This is a drone motor's fixed body. Heights are from the arm's face; leads leave at 90°.

- Arm: four M3 on a 25 mm circle, at 45°; screws enter 3 to 4 mm; longer ones must do no harm
- Bearings 11 mm across, at 3 to 7 and 14.3 to 18.3 mm; the upper slides on a wave washer, 0.8 mm high
- Spacer turning between them: 9.2 mm across
- Stator: bore 17, underside at 8.3, top at 18.3; 2 mm pin, 6 long from the top, at radius 8.5, 97.8°
- Lead tails apart, wires reach down to 5.8, to 5.1 beyond radius 15, and to 3.6 at -10 to 55°, radius 14 to 18.6
- Rotor: 45.5 across, from 6.3 up
- Leads, 8.5 × 3.1 mm together, clamped by a plate at 1.7 with M2 screws at (±6.8, 14.4), which enter 2.5 mm and so stay below the wires
- Cooling air enters here
- 21.6 N upward, 0.52 N m torque, 0.5 N m tilt
- Within 52 mm across; 3,000 a year

Thrust pulls the lower bearing up, so its seat opens downward and ends under a shoulder of 9.6 mm bore, which also clears the spacer. The upper seat opens upward and leaves room for the washer.

I turn and mill it from 6061-T6 bar: 3,000 a year wouldn't repay a casting die, and the seats need turning anyway. The stator slides on a 16.96 mm tube and rests on a boss. A small relief at its corner lets the lowest sheet lie flat.

The foot is 1.7 mm high, with a lobe round each arm screw, so air can enter from the side and rise through three 9 mm wide windows. A channel spreads it under the winding and makes room for the low wires. The leads take the fourth window's place.

The arm holes are blind: 4.8 mm deep under a pad at 5.5 mm leaves 0.7 mm, so a long screw stops before the winding. I drill them with the tip no deeper than 4.8 mm, then mill the bottom flat: at full width to that depth, a 118° drill's 0.75 mm point would break through the pad.

CAD program (CadQuery, mm):

```python
"""Base. Foot, dish, lip and bearing tube, standing on its mounting face."""

from math import atan2, cos, degrees, radians, sin
import cadquery as cq

GLUE_PLAY, BEARING_PLAY = 0.04, 0.01
LEAD_IN = 0.3
THREAD_PITCH = 0.5  # M3
LIP_Z = 4.5  # height of the foot and cone under the lip
LIP_D, LIP_H, LIP_R = 45.7, 1.2, 0.5
BELL_GAP = 0.6
RING_H = 14
RIM_Z = LIP_Z + LIP_H
RING_Z = RIM_Z + BELL_GAP
STATOR_BORE = 17
SHEET_T, SHEETS = 0.2, 50  # stacked to height within 0.1, so the count may be one more or less
TOOTH_W = 2
EPOXY_T = 0.15
PIN_L = 6
NOTCH_D = 2.1
STACK_H = SHEETS * SHEET_T
STACK_Z = RING_Z + (RING_H - STACK_H) / 2
WIRE_D = 0.9
ENAMEL = 0.02
COIL_START = 11.85
COIL_HALF = TOOTH_W / 2 + EPOXY_T + ENAMEL + WIRE_D / 2
LEAD_ANGLE = 90
CORE_ANGLE = LEAD_ANGLE + degrees(atan2(COIL_HALF, COIL_START))  # puts the start of phase V in the middle of the lead opening
BEARING_D = 11
BEARING_W = 4
LOWER_BEARING_Z, UPPER_BEARING_Z = 3, STACK_Z + STACK_H - BEARING_W
WAVE_FITTED = 0.8
SPACER_Z = LOWER_BEARING_Z + BEARING_W
WAVE_Z = UPPER_BEARING_Z - WAVE_FITTED
MOUNT_PCD, MOUNT_THREAD, MOUNT_HOLES, MOUNT_ANGLE = 25, 3, 4, 45  # arm face: 4 x M3 on a 25 mm circle
MOUNT_TAP_DEPTH, MOUNT_DRILL_DEPTH = 4, 4.8  # screws enter 3 to 4; blind, so that a longer one stops and never meets the winding
FOOT_H, LOBE_D = 1.7, 5.6
CONE_D = 34
PAD_Z, PAD_D = 5.5, 29.2  # over the mounting holes
FLOOR_Z, DISH_D = 4.7, 38.2  # under the crossovers
CHANNEL_Z, CHANNEL_ANGLE = 3.5, 280  # spreads the air under the slots, and takes the star tails
BOSS_D = 18.4
RELIEF_W, RELIEF_DEPTH = 0.8, 0.15
SHOULDER_BORE, MOUTH_D = 9.6, 15
WINDOW_R, WINDOW_W, WINDOW_ANGLE = 14, 9, 28
OPENING_W, OPENING_START, OPENING_END, OPENING_R = 9.6, 10.2, 20, 1.6
CHANNEL_R, CHANNEL_W = (DISH_D + PAD_D) / 4, (DISH_D - PAD_D) / 2
TUBE_D = STATOR_BORE - GLUE_PLAY
BEARING_SEAT_D = BEARING_D + BEARING_PLAY
TUBE_TOP = UPPER_BEARING_Z + BEARING_W
MOUTH_Z = LOWER_BEARING_Z - LEAD_IN
PIN_Z = STACK_Z + STACK_H - PIN_L
LEAD_D = 2.3
BUNDLE_T = 0.4
CLAMP_SQUEEZE = 0.4
CLAMP_X = 6.8
CLAMP_Y = 14.4
CLAMP_THREAD = 2
CLAMP_SCREWS = [(-CLAMP_X, CLAMP_Y), (CLAMP_X, CLAMP_Y)]
OUTLET_Z = FOOT_H + LEAD_D + 2 * BUNDLE_T - CLAMP_SQUEEZE


def polar(radius, angle):
    return radius * cos(radians(angle)), radius * sin(radians(angle))


def arc_slot(radius, width, middle, angle, height):
    """A round-ended slot along an arc about the origin, from z = 0."""
    start, end = middle - angle / 2, middle + angle / 2
    inner, outer = radius - width / 2, radius + width / 2

    def tip(at, direction):
        (x, y), (dx, dy) = polar(radius, at), polar(width / 2, direction)
        return x + dx, y + dy

    return (
        cq.Workplane("XY")
        .moveTo(*polar(outer, start))
        .threePointArc(polar(outer, middle), polar(outer, end))
        .threePointArc(tip(end, end + 90), polar(inner, end))
        .threePointArc(polar(inner, middle), polar(inner, start))
        .threePointArc(tip(start, start - 90), polar(outer, start))
        .close()
        .extrude(height)
    )


def base_window(angle):
    """One of the air inlets, about the given direction."""
    return arc_slot(WINDOW_R, WINDOW_W, angle, WINDOW_ANGLE, RIM_Z)


seat, tube, lip = BEARING_SEAT_D / 2, TUBE_D / 2, LIP_D / 2
points = [
    (DISH_D / 2, FLOOR_Z), (PAD_D / 2, FLOOR_Z), (PAD_D / 2, PAD_Z), (BOSS_D / 2, PAD_Z), (BOSS_D / 2, STACK_Z),
    # Relief, so that the lowest lamination lies flat
    (tube - RELIEF_DEPTH, STACK_Z), (tube - RELIEF_DEPTH, STACK_Z + RELIEF_W), (tube, STACK_Z + RELIEF_W),
    (tube, TUBE_TOP - LEAD_IN), (tube - LEAD_IN, TUBE_TOP), (seat + LEAD_IN, TUBE_TOP), (seat, TUBE_TOP - LEAD_IN),
    (seat, WAVE_Z), (SHOULDER_BORE / 2, WAVE_Z), (SHOULDER_BORE / 2, SPACER_Z),
    (seat, SPACER_Z), (seat, MOUTH_Z + LEAD_IN), (seat + LEAD_IN, MOUTH_Z), (MOUTH_D / 2, MOUTH_Z),
    (MOUTH_D / 2, FOOT_H), (CONE_D / 2, FOOT_H), (lip, LIP_Z), (lip, RIM_Z), (DISH_D / 2, RIM_Z),
]
section = cq.Sketch().polygon(points + points[:1]).vertices(">X").fillet(LIP_R)
base = cq.Workplane("XZ").placeSketch(section).revolve(360, (0, 0, 0), (0, 1, 0))

# Foot with a lobe round each mounting hole
lobes = cq.Workplane("XY").polarArray(MOUNT_PCD / 2, MOUNT_ANGLE, 360, MOUNT_HOLES).circle(LOBE_D / 2).extrude(FOOT_H)
foot = (
    cq.Workplane("XY")
    .circle(MOUNT_PCD / 2)
    .circle(MOUTH_D / 2)
    .extrude(FOOT_H)
    .union(lobes)
    .cut(base_window(LEAD_ANGLE))
)
base = base.union(foot)

# Three air inlets, and the lead opening in place of the fourth
for i in range(1, MOUNT_HOLES):
    base = base.cut(base_window(LEAD_ANGLE + i * 360 / MOUNT_HOLES))
opening = (
    cq.Workplane("XY")
    .box(OPENING_W, OPENING_END - OPENING_START, RIM_Z, centered=(True, False, False))
    .edges("|Z")
    .fillet(OPENING_R)
    .translate((0, OPENING_START, 0))
)
base = base.cut(opening)

# Outlet of the leads, under the lip
outlet = cq.Workplane("XY", origin=(0, CLAMP_Y, 0)).box(OPENING_W, lip, OUTLET_Z, centered=(True, False, False))
base = base.cut(outlet)

# Channel under the outer ends of the slots
channel = arc_slot(CHANNEL_R, CHANNEL_W, LEAD_ANGLE + 180, CHANNEL_ANGLE, RIM_Z - CHANNEL_Z)
base = base.cut(channel.translate((0, 0, CHANNEL_Z)))

# Groove for the stator pin
groove = (
    cq.Workplane("XY", origin=(0, 0, PIN_Z))
    .moveTo(*polar(STATOR_BORE / 2, CORE_ANGLE))
    .circle(NOTCH_D / 2)
    .extrude(TUBE_TOP - PIN_Z)
)
base = base.cut(groove)

# M3 mounting holes, and M2 for the lead clamp
mounts = cq.Workplane("XY").polarArray(MOUNT_PCD / 2, MOUNT_ANGLE, 360, MOUNT_HOLES)
base = base.cut(mounts.circle(MOUNT_THREAD / 2).extrude(MOUNT_TAP_DEPTH))
mounts = cq.Workplane("XY").polarArray(MOUNT_PCD / 2, MOUNT_ANGLE, 360, MOUNT_HOLES)
base = base.cut(mounts.circle((MOUNT_THREAD - THREAD_PITCH) / 2).extrude(MOUNT_DRILL_DEPTH))
base = base.cut(cq.Workplane("XY").pushPoints(CLAMP_SCREWS).circle(CLAMP_THREAD / 2).extrude(TUBE_TOP))

result = base
```
